A band saw's vise grips steel bar and pipe between two jaws, and each needs a replaceable gripping face. One design should serve both: 600 a year, two per saw.

Heights are from the table, widths from the jaws' centreline. Both jaws have flat upright faces with M8 threads, 16 mm deep, at ±55 mm, 30 and 85 mm up. The moving jaw's face is 190 mm wide and 160 high. The fixed jaw's is about 150 wide and ends 121 mm up.

Stock lies on the table along the jaws' width. The largest pipe, 273 mm, touches 137 mm up. The vise presses with 6.8 kN, at worst 150 mm up. The moving jaw slides, so nothing fixed to it may rub on the table. Cuts must be square within 0.3 mm per 100 mm. Expect mill scale, chips and coolant.

The fixed jaw ends below the point where the largest pipe touches, so the plate has to stand above its backing and bear the grip there. It is C45 flat bar, 190 wide, 160 high and 15 mm thick. The worst load acts 29 mm above the fixed jaw: 6.8 kN x 29 mm on about 7,000 mm³ gives 28 N/mm².

The plate is sawn, drilled and grooved, hardened to 45 HRC against scale and sharp edges, then ground on both faces, since they set how square the stock lies. Its lower edge is 0.5 mm above the table.

Six upright grooves, 4 wide and 1.5 mm deep, put edges across the stock's length to stop it creeping, and let coolant and fine chips fall out. They miss the screws, whose heads lie 0.5 mm below the gripping face. Holes and grooves are symmetrical, so the same plate fits either jaw.

The model, in CadQuery:

```python
"""Jaw plate. Its gripping face is x = 0."""

import cadquery as cq

JAW_W = 190
JAW_H = 160
JAW_PLATE = 15
JAW_SCREWS = [(y, z) for y in (-55, 55) for z in (30, 85)]
JAW_GROOVES, GRIP_W, GRIP_DEPTH = (-80, -30, -10, 10, 30, 80), 4, 1.5
METRIC = {4: (0.7, 4.5, 7, 3, 7, 2.8, 3.2), 5: (0.8, 5.5, 8.5, 4, 8, 3.5, 4.7), 6: (1, 6.6, 10, 5, 10, 4, 5.2), 8: (1.25, 9, 13, 6, 13, 5.3, 6.8),
          10: (1.5, 11, 16, 8, 16, 6.4, 8.4), 12: (1.75, 13.5, 18, 10, 18, 7.5, 10.8), 16: (2, 17.5, 24, 14, 24, 10, 14.8), 20: (2.5, 22, 30, 17, 30, 12.5, 18)}


def counterbored(body, places, d):
    """Clearance holes for socket screws whose heads lie 0.5 under the gripping face."""
    return (
        body.pushPoints(places).circle(METRIC[d][1] / 2).cutThruAll()
        .pushPoints(places).circle((METRIC[d][2] + 1) / 2).cutBlind(d + 0.5)
    )


middle = JAW_H / 2 + 0.5

plate = cq.Workplane("YZ").moveTo(0, middle).rect(JAW_W, JAW_H).extrude(JAW_PLATE)
plate = counterbored(plate, JAW_SCREWS, 8)
plate = (
    plate.pushPoints([(y, middle) for y in JAW_GROOVES])
    .rect(GRIP_W, JAW_H + 1)
    .cutBlind(GRIP_DEPTH)
)

result = plate
```
